Technicians open the sides of a robot's control cabinet through a removable panel, which also lets out the air of an 80 mm fan. The opening in the 2 mm cabinet wall is 201 x 519 mm with 27.5 mm corner radii. Behind it, level with the wall's inner face, stand two upright rails with M6 nuts. From the opening's centre these lie 77 mm to each side, at heights of -231, 0 and +231 mm; the welded rails may be off by half a millimetre. The fan's centre is 180 mm above the opening's centre and 8.5 mm nearer the cabinet's front. Drips from above and fingers must stay out. It is used indoors, and 300 are needed a year.

Holes, outline and raised vents in one thin sheet suit a turret punch: it makes all three in one clamping, and a standard louvre tool serves 300 a year without a die of our own. The material is 1.5 mm DC01, powder coated.

The panel measures 198 x 516 mm with 26 mm corners, leaving a 1.5 mm gap all round. Lying on the rails, it sits 0.5 mm below the wall's outer face. Six 7.5 mm holes take the M6 screws and the rails' scatter.

The gap above the panel does not keep drips out by itself: nothing lies behind its 1.5 mm, so water that runs down the wall can get in. The wall's designer is therefore asked for a drip strip just above the opening: an 8 x 8 mm angle, 210 mm long, glued on without a gap. It reaches 4.5 mm past the opening at each end. The louvres stand 4.5 mm out from the wall's face, so what drips off the strip falls 3.5 mm clear of them. Until the wall has this strip, drips can still get in.

Five louvres, each 72 x 12 mm and 5 mm high, stand at 19 mm pitch across the fan's height. They open downward, so drips run past, and the 3.5 mm slots keep fingers out. Together they open only about 11 cm², far less than the fan's own area, so the airflow has to be tested.

The part in FreeCAD (millimetres):

```python
"""Side panel. x = 0 is the opening's centre line; y is the height over the floor, with the opening's centre at y = 630.
z points outward from the rails' face; each louvre opens downward."""

import FreeCAD as App
import Part
from FreeCAD import Vector

SHEET_HOLE = 7.5
SKIN = 1.5
PANEL_Z = (372, 888)
PANEL_R = 26
SIDE_PANEL_X = (247, 445)
SIDE_SCREW_IN = 22
SIDE_SCREW_ZS = (399, 630, 861)
LOUVRE_L, LOUVRE_W, LOUVRE_H, LOUVRE_ZS = 72, 12, 5, (772, 791, 810, 829, 848)

PANEL_H = PANEL_Z[1] - PANEL_Z[0]
SIDE_PANEL_W = SIDE_PANEL_X[1] - SIDE_PANEL_X[0]

t, l, w, h = SKIN, LOUVRE_L / 2, LOUVRE_W / 2, LOUVRE_H


def hood(z, drop):
    foot = [Vector(-l, z - w, t - drop), Vector(l, z - w, t - drop), Vector(l, z + w, t - drop), Vector(-l, z + w, t - drop)]
    ridge = [Vector(h - l, z - w, t + h - drop), Vector(l - h, z - w, t + h - drop)]
    sides = [
        foot[::-1],
        [foot[0], foot[1], ridge[1], ridge[0]],
        [foot[2], foot[3], ridge[0], ridge[1]],
        [foot[1], foot[2], ridge[1]],
        [foot[3], foot[0], ridge[0]],
    ]
    return Part.Solid(Part.Shell([Part.Face(Part.makePolygon(side + side[:1])) for side in sides]))


panel = Part.makeBox(SIDE_PANEL_W, PANEL_H, t, Vector(-SIDE_PANEL_W / 2, PANEL_Z[0], 0))
panel = panel.makeFillet(PANEL_R, [e for e in panel.Edges if abs(e.Length - t) < 1e-6])
panel = panel.fuse([hood(z, 0) for z in LOUVRE_ZS]).removeSplitter()
panel = panel.cut([hood(z, t) for z in LOUVRE_ZS])

screws = [Vector(way * (SIDE_PANEL_W / 2 - SIDE_SCREW_IN), z, -1) for way in (-1, 1) for z in SIDE_SCREW_ZS]
panel = panel.cut([Part.makeCylinder(SHEET_HOLE / 2, t + 2, p) for p in screws])

result = panel.removeSplitter()
Part.show(result)
```
